The spring drive of our outdoor breaker sits in a sheet box, 338 mm wide and 250 mm high outside, with 2 mm walls of 304. Its open end needs a rim for the door to seal on. Take the box's lower outer corner on the handle's side as zero, x across and y up.

The drive is built on the bench and must slide through the rim whole. It fills x = 14 to 318 and y = 15 to 238, with corners of 22 mm radius on the handle's side and 5 mm on the other. Only the end of a sprung rod stands out further, by 2 mm beyond x = 318 at y = 202; it is pressed in by hand while the drive passes the rim.

Four door bosses, each with a 10 mm spigot, pass through the rim at x = 9 and 329, y = 9 and 237. A foam gasket lies on its outer face. The box's lower corners are rounded to 4 mm, and its roof lies on y = 250.

It has to meet IP44 in driving rain. One per breaker, 1,500 a year.

Here the drive wants the largest opening and the gasket the widest rim. The opening, 308 x 227.5 mm, therefore follows the drive closely, with 2 mm of room at each side, 3 mm below and 1.5 mm above. The rim that remains is 12 mm wide on the handle's side and below, 18 mm on the other side and 10.5 mm on top.

On the handle's side a square corner would cut into the boss holes. I gave the opening the drive's own 22 mm corners there, which leaves 8 mm of metal beside the lower hole and 4.6 mm beside the upper. On the other side the wider rim keeps at least 3.9 mm on both sides of each hole. The holes are 10.2 mm, an easy fit for the spigots.

The outside matches the box, 338 x 250 mm, so that its edge is welded all round. Sheet of 2 mm 304 equals the walls and welds evenly to them. As a flat ring it needs laser cutting and no folds.

The model, in FreeCAD:

```python
"""Door frame. The box's lower outer corner on the handle's side lies at (-212, 190), not at zero."""

import FreeCAD as App
import Part
from FreeCAD import Vector

BOX_X = (-212, 126)
BOX_Z = (190, 440)
BOX_T = 2
DOOR_SCREWS = [(x, z) for x in (-203, 117) for z in (199, 427)]  # centres of the door bosses
DOOR_SPIGOT = 10
OPENING_CORNER = 22
PLATE_X = (-198, 106)
PLATE_Z = (205, 428)
WELD_PLAY = 0.2  # of a boss hole on its spigot, in diameter


def round_corners(shape, radius, *points):
    """Fillet the upright edges that stand at the (x, y) points."""
    middles = [Vector(x, y, t / 2) for x, y in points]
    edges = [e for e in shape.Edges if any(e.CenterOfMass.distanceToPoint(m) < 1e-3 for m in middles)]
    return shape.makeFillet(radius, edges)


t = BOX_T
hole = DOOR_SPIGOT + WELD_PLAY

(left, right), (low, high) = (PLATE_X[0] - 2, PLATE_X[1] + 2), (PLATE_Z[0] - 3, PLATE_Z[1] + 1.5)

frame = Part.makeBox(BOX_X[1] - BOX_X[0], BOX_Z[1] - BOX_Z[0], t, Vector(BOX_X[0], BOX_Z[0], 0))
frame = round_corners(frame, 2 * BOX_T, (BOX_X[0], BOX_Z[0]), (BOX_X[1], BOX_Z[0]))

opening = Part.makeBox(right - left, high - low, t, Vector(left, low, 0))
opening = round_corners(opening, OPENING_CORNER, (left, high), (left, low))
opening = round_corners(opening, 2, (right, low), (right, high))

holes = [Part.makeCylinder(hole / 2, t, Vector(x, z, 0)) for x, z in DOOR_SCREWS]

result = frame.cut([opening] + holes)
Part.show(result)
```
